- Job: at each nose corner of a small satellite, push gently against the dispenser; at two of the corners, also tell a switch when the satellite has left.
- Datum: front face of the nose plate, outward positive, all on one axis except the switch button.
- Foot around it: ends at +8; bore 8.5 wide down to a floor at +1.5; below that a guide hole 2.6 wide to the foot's rear end at -4.5.
- Coil spring on that floor: 6 outside, 5 inside, 5.5 long with the part out. It pushes with about 3 N, and 4.5 N when pressed.
- Motion: 1.5 proud of the foot when free, flush when pressed. It must stop there by itself and must not leave the foot.
- Switch button: 1.6 across, its centre 0.55 off the axis; its free end is at -6.05. It must be pushed in by 1.45 when the part is flush.
- Vacuum, no grease.
- 8 a year.

The part slides dry in a metal foot and carries only a few newtons, so I turn it from acetal, which needs no grease.

The head is 8.35 across, 0.15 less than the bore, and 2.5 thick. It stands from +7 to +9.5 when free. Below it a 4.5 collar runs inside the spring with 0.25 to spare all round. The collar ends at +3, so it meets the floor after exactly 1.5, with the head flush.

The stem is 2.45 in the 2.6 guide and ends at -6. That leaves 0.05 to the free button, and the full stroke presses it by 1.45. The stem's flat tip is 2.05 across, so it still covers the button's centre, 0.55 off the axis.

A groove 1.9 across and 0.55 wide starts at -4.45. A 0.5 E-clip in it bears on the foot's rear end and keeps the plunger in. The head's outer edge has a 0.4 chamfer, and the stem's tip one of 0.2 to find the guide hole.

CAD program (FreeCAD, mm):

```python
"""Foot plunger."""

import FreeCAD as App
import Part
from FreeCAD import Vector

FRONT_FOOT_H = 8
END_T = 3
PILOT_H = 1.5
FOOT_BORE_DEPTH = 6.5
FOOT_STUB_L = END_T + PILOT_H
PLUNGER_D, PLUNGER_HEAD, PLUNGER_TRAVEL, PLUNGER_COLLAR_D, PLUNGER_STEM_D, PLUNGER_OUT = 8.35, 2.5, 1.5, 4.5, 2.45, 1.5
PLUNGER_GROOVE_D, PLUNGER_GROOVE_W = 1.9, 0.55  # for an E-clip DIN 6799
FOOT_FLOOR, PLUNGER_SEAT = FRONT_FOOT_H - FOOT_BORE_DEPTH, FRONT_FOOT_H + PLUNGER_TRAVEL - PLUNGER_HEAD

collar_z = FOOT_FLOOR + PLUNGER_TRAVEL
stem_z = -FOOT_STUB_L - PLUNGER_OUT
top_z = PLUNGER_SEAT + PLUNGER_HEAD

head = Part.makeCylinder(PLUNGER_D / 2, PLUNGER_HEAD, Vector(0, 0, PLUNGER_SEAT))
collar = Part.makeCylinder(PLUNGER_COLLAR_D / 2, PLUNGER_SEAT - collar_z, Vector(0, 0, collar_z))
stem = Part.makeCylinder(PLUNGER_STEM_D / 2, PLUNGER_SEAT - stem_z, Vector(0, 0, stem_z))
plunger = head.multiFuse([collar, stem]).removeSplitter()

plunger = plunger.makeChamfer(0.4, [e for e in plunger.Edges if abs(e.CenterOfMass.z - top_z) < 1e-4])
plunger = plunger.makeChamfer(0.2, [e for e in plunger.Edges if abs(e.CenterOfMass.z - stem_z) < 1e-4])

groove_base = Vector(0, 0, -FOOT_STUB_L + 0.05 - PLUNGER_GROOVE_W)
groove = Part.makeCylinder(PLUNGER_STEM_D, PLUNGER_GROOVE_W, groove_base)
groove = groove.cut(Part.makeCylinder(PLUNGER_GROOVE_D / 2, PLUNGER_GROOVE_W, groove_base))
plunger = plunger.cut(groove)

result = plunger
Part.show(result)
```
